- This board turns 5.5 to 50 V into 3.3 V inside a small case. Needed here: its outline and drilling. 3,000 a year.
- Datum, mm: x right from the case's mid-width, y back from its front, z up from its underside. Board underside: z 5.
- Soldered feet, 4.1 mm pilots: (18.5, 15.7), (18.5, 33.3), (-6, 43).
- Terminal: 1 mm square pins at x 23.9, y 24.5 and ±5.08 from it. Its plug ends at x 52.2, where hands push down.
- Barrel socket, 2.5×0.4 tails: along y at (14.8, 40.3) and (20.8, 40.3); along x at (17.8, 45).
- Lead: 0.5 mm pins at (-1.3, 37.8), (0.7, 37.8).
- Right wall: x 27 to 28, open below the terminal for y 19.15 to 29.85, sill at z 4.8.
- Rear wall: y 48. Corner tab: to y 11.4.
- Hexagonal pillars, 5.5 across flats: (3.2, 21.3), (-21.7, 42.7).
- It enters from the rear 7.2 mm left of its place, then moves right.

The terminal's plug works as a lever on three solder joints. If the board stopped at x 26.2, short of the wall, a push on the plug's end would pull the pins with (52.2 - 26.2) / (26.2 - 23.9) = 11 times its force. So a ledge 10 mm wide runs out through the wall to x 28.5 and brings this down to 5 times. It hangs 0.2 mm above the sill, which then takes the load.

The way in decides the rest of the outline. With the board 7.2 mm to the left, its left edge passes the rear pillar by 0.75 mm, and a notch at the front left passes the other pillar by about 0.8 mm. The front edge at y 12 clears the corner tab.

The board is 1.6 mm FR4, drilled and routed with 1 mm corner radii, which a router can cut inside as well as outside. Foot holes are 4.3 mm, and the barrel socket's flat tails get 3 × 1 mm slots.

CAD program (OpenSCAD, mm):

```openscad
// Power board. x and y run from the case's datum; z 0 is the board's underside, 5 mm above the case's.

$fn = 96;

PCB = 1.6;
PCB_R = 1;
STANDOFF_HOLE = 4.3;
PCB_X = 26.2;
PCB_BACK = 47.2;
STANDOFFS = [[18.5, 15.7], [18.5, 33.3], [-6, 43]]; // two flank the terminal; the first carries the earth to the case
POWER_OUTLINE = [[-11, 25.3], [14, 25.3], [14, 12], [PCB_X, 12], [PCB_X, PCB_BACK], [-11, PCB_BACK]];
LEDGE_W = 10;
LEDGE_X = 28.5;
TERM_AT = [23.9, 24.5];
TERM_PITCH = 5.08;
TERM_PINS = [for (n = [-1, 0, 1]) [n * TERM_PITCH, 0]];
TERM_DRILL = 1.6;
DC_AT = [14.8, 40.3];
DC_TAILS = [[0, 0, 0], [0, -6, 0], [4.7, -3, 90]];
DC_SLOT = [3, 1];
LEAD_POWER = [-0.3, 37.8];
LEAD_PINS = [[-1, 0], [1, 0]];
LEAD_DRILL = 0.8;

module place(at, angle = 0) {
    translate(at) rotate(angle) children();
}

module drill(at, leads, d, angle = 0) {
    place(at, angle)
        for (p = leads) translate(p) circle(d = d);
}

module slot(size) {
    hull()
        for (side = [-1, 1])
            translate([side * (size[0] - size[1]) / 2, 0]) circle(d = size[1]);
}

module ledge() {
    translate([TERM_AT[0], TERM_AT[1] - LEDGE_W / 2])
        square([LEDGE_X - TERM_AT[0], LEDGE_W]);
}

module outline() {
    // rounds the inner and the outer corners
    offset(r = PCB_R) offset(r = -2 * PCB_R) offset(delta = PCB_R) {
        polygon(POWER_OUTLINE);
        ledge();
    }
}

module board() {
    linear_extrude(PCB)
        difference() {
            outline();
            drill([0, 0], STANDOFFS, STANDOFF_HOLE);
            drill(TERM_AT, TERM_PINS, TERM_DRILL, 90);
            drill(LEAD_POWER, LEAD_PINS, LEAD_DRILL);

            for (tail = DC_TAILS)
                place(DC_AT, 90)
                    translate([tail[0], tail[1]]) rotate(tail[2]) slot(DC_SLOT);
        }
}

board();
```
